Two steel tubes of a stand's pole slide in each other with a wide gap, and these pieces fill it. The inner tube measures 20 mm, or 20.14 mm with its coat, has a 1.5 mm wall and is cross-drilled 6 mm. The outer tube's bore is 22.6 mm. The pieces sit in facing pairs at each cross hole, travel with the inner tube and must stay put without glue. One pair also ends the stroke by running against a flat nylon ring with a 19.9 mm bore. If the stand is lifted by its head with the lock open, that pair carries 56 N. Side load is about 53 N. Each stand takes four, so 80,000 a year; any casting or moulding tool may have only two parts.

I mould a half shell in nylon (PA6), which slides on steel without grease. It is 30 mm long, with a wall of 0.9 mm. A pair measures 21.8 mm across, and with the coat beneath it 0.66 mm of play remains in the outer tube, enough for the scatter of stock tube and coat.

Each shell has one peg, 5.7 mm across, that slips into the cross hole. The outer tube shuts it in: the peg reaches 1.8 mm inward, and the shell cannot move out that far. The peg has a 3 mm hole through it, which avoids a thick spot. Its 18 mm² see 28 N, or 1.5 MPa, when the stand hangs from a pair.

The mould opens along the peg. The shell stops 2 mm short of the half circle, so facing shells stay 4 mm apart. Small bevels on the ends and on the peg ease assembly.

CAD program (CadQuery, mm):

```python
"""Guide shell. A half shell, pegged to the inner tube and shut in by the outer one. Origin on the tube's axis, level with the peg."""

import cadquery as cq

INNER_D, INNER_WALL = 20, 1.5
SHELL_L = 30
SHELL_WALL = 0.9
SHELL_GAP = 4
PEG_D = 5.7
PEG_CORE = 3
PEG_LEAD = 0.3

shell = (
    cq.Workplane("XY")
    .circle(INNER_D / 2 + SHELL_WALL)
    .extrude(SHELL_L / 2, both=True)
    .edges("%CIRCLE")
    .chamfer(PEG_LEAD)
    .faces(">Z")
    .workplane()
    .hole(INNER_D)
)
half = (
    cq.Workplane("YZ")
    .workplane(offset=SHELL_GAP / 2)
    .rect(2 * INNER_D, 2 * SHELL_L)
    .extrude(INNER_D)
)

peg_plane = cq.Workplane("YZ").workplane(offset=INNER_D / 2 - INNER_WALL - PEG_LEAD)
peg = (
    peg_plane.circle(PEG_D / 2)
    .extrude(PEG_LEAD + INNER_WALL + SHELL_WALL / 2)
    .faces("<X")
    .edges()
    .chamfer(PEG_LEAD)
)
core = peg_plane.circle(PEG_CORE / 2).extrude(INNER_D)

result = shell.intersect(half).union(peg).cut(core)
```
